The steel body of a DN25 pipeline valve must be kept from the corrosive liquid inside it. Measured from the point where pipe axis and chamber axis cross, the body has a 32 mm pipe passage ending at flange faces 77 mm out, and an upright 53 mm chamber that opens into 70 mm recesses 25 mm above and below. Each flange face has a dovetail groove on a 60 mm circle and two crossed keyways, all 1.5 mm deep.

Pipe flanges press on 68 mm faces at 80 mm, and plastic flanges 69.8 mm across press at 28 mm above and below. A 23 mm bellows stands in the chamber, and the flow needs 400 mm² everywhere. Expect full vacuum to 16 bar, 24 bar on test, and dilute acids and alkalis at 5 to 80 °C. The moulding shop cannot run fluoroplastics; 1,000 are needed a year.

Polypropylene stands these liquids at 80 °C, and the shop can mould it. I mould it in the body itself, so the steel forms the outside. Four straight cores form the inside, two along the pipe and two along the chamber, each with 1° of draft so that it pulls out.

The draft sets the wall. In the pipe it runs from 4 mm at the chamber to 3 mm at the flange, and in the chamber from 3.5 mm to 3 mm. The bore is narrowest at the chamber, about 24 mm or 450 mm². The 46 mm chamber leaves 11.5 mm on each side of the bellows, together more than the bore.

At all four openings the lining flares out 3 mm thick and becomes the gasket face. Under the pipe faces it fills the dovetails and keyways, which hold the pipe flares to the steel when the plastic shrinks or the line is under vacuum. The bore's outer edges are rounded to 1.5 mm.

The part in FreeCAD (millimetres):

```python
"""Body lining."""

from math import radians, tan

import FreeCAD as App
import Part
from FreeCAD import Vector

DRAFT = tan(radians(1))
FACE_TO_FACE = 160  # EN 558 series 1
RAISED_D = 68
BLOCK_H = 64
BORE, LINER, FLARE = 25, 3.5, 3
CHAMBER_D = 46
RECESS_D = 70
RECESS_DEPTH = 7
KEY_CIRCLE, KEY_W, KEY_DEPTH, KEY_ANGLE, KEYWAY_W, KEYWAY_L = 60, 6, 1.5, 76, 12, 62  # dovetail and keyways under each raised face
FLANGE_Y = FACE_TO_FACE / 2 - FLARE
JOINT_Z = BLOCK_H / 2 - RECESS_DEPTH + FLARE

ORIGIN = Vector(0, 0, 0)
X_AXIS, Y_AXIS, Z_AXIS = Vector(1, 0, 0), Vector(0, 1, 0), Vector(0, 0, 1)


def revolved(points, across, axis):
    """Closed profile of (radius, height) points turned about the axis."""
    vectors = [across * r + axis * h for r, h in points]
    face = Part.Face(Part.makePolygon(vectors + vectors[:1]))
    return face.revolve(ORIGIN, axis, 360)


def lined_space():
    """The passages of the body with their recesses and keys, out to the raised faces."""
    pipe, chamber, floor = BORE / 2 + LINER, CHAMBER_D / 2 + LINER, JOINT_Z - FLARE
    key, neck, root = KEY_CIRCLE / 2, KEY_W / 2 - KEY_DEPTH / tan(radians(KEY_ANGLE)), FLANGE_Y - KEY_DEPTH
    space = revolved(
        [(0, 0), (pipe, 0), (pipe, FLANGE_Y), (key - neck, FLANGE_Y), (key - KEY_W / 2, root), (key + KEY_W / 2, root),
         (key + neck, FLANGE_Y), (RAISED_D / 2, FLANGE_Y), (RAISED_D / 2, FACE_TO_FACE / 2), (0, FACE_TO_FACE / 2)],
        X_AXIS, Y_AXIS)

    r = KEYWAY_W / 2
    c = KEYWAY_L / 2 - r
    a, b = Vector(-c, FLANGE_Y, r), Vector(c, FLANGE_Y, r)
    d, e = Vector(c, FLANGE_Y, -r), Vector(-c, FLANGE_Y, -r)
    slot = Part.Wire([
        Part.LineSegment(a, b).toShape(),
        Part.Arc(b, Vector(c + r, FLANGE_Y, 0), d).toShape(),
        Part.LineSegment(d, e).toShape(),
        Part.Arc(e, Vector(-c - r, FLANGE_Y, 0), a).toShape(),
    ])
    keyway = Part.Face(slot).extrude(Vector(0, -KEY_DEPTH, 0))
    for angle in (0, 90):
        space = space.fuse(keyway.rotated(ORIGIN, Y_AXIS, angle))
    space = space.removeSplitter()
    space = space.fuse(space.mirror(ORIGIN, Y_AXIS))

    middle = revolved(
        [(0, -JOINT_Z), (RECESS_D / 2, -JOINT_Z), (RECESS_D / 2, -floor), (chamber, -floor),
         (chamber, floor), (RECESS_D / 2, floor), (RECESS_D / 2, JOINT_Z), (0, JOINT_Z)],
        X_AXIS, Z_AXIS)
    return space.fuse(middle).removeSplitter()


def chamber_core():
    wide = CHAMBER_D / 2 + JOINT_Z * DRAFT
    upper = Part.makeCone(CHAMBER_D / 2, wide, JOINT_Z)
    return upper.fuse(upper.mirror(ORIGIN, Z_AXIS))


def pipe_core():
    end = FACE_TO_FACE / 2
    middle = (end + CHAMBER_D / 2) / 2
    mouth = BORE / 2 + (end - middle) * DRAFT
    core = Part.makeCone(BORE / 2 - middle * DRAFT, mouth, end, ORIGIN, Y_AXIS)
    core = core.fuse(Part.makeCylinder(BORE, 1, Vector(0, end, 0), Y_AXIS)).Solids[0]
    rim = [edge for edge in core.Edges
           if isinstance(edge.Curve, Part.Circle) and abs(edge.Curve.Radius - mouth) < 1e-4]
    core = core.makeFillet(1.5, rim)
    return core.fuse(core.mirror(ORIGIN, Y_AXIS))


result = lined_space().cut(chamber_core()).cut(pipe_core()).removeSplitter()
Part.show(result)
```
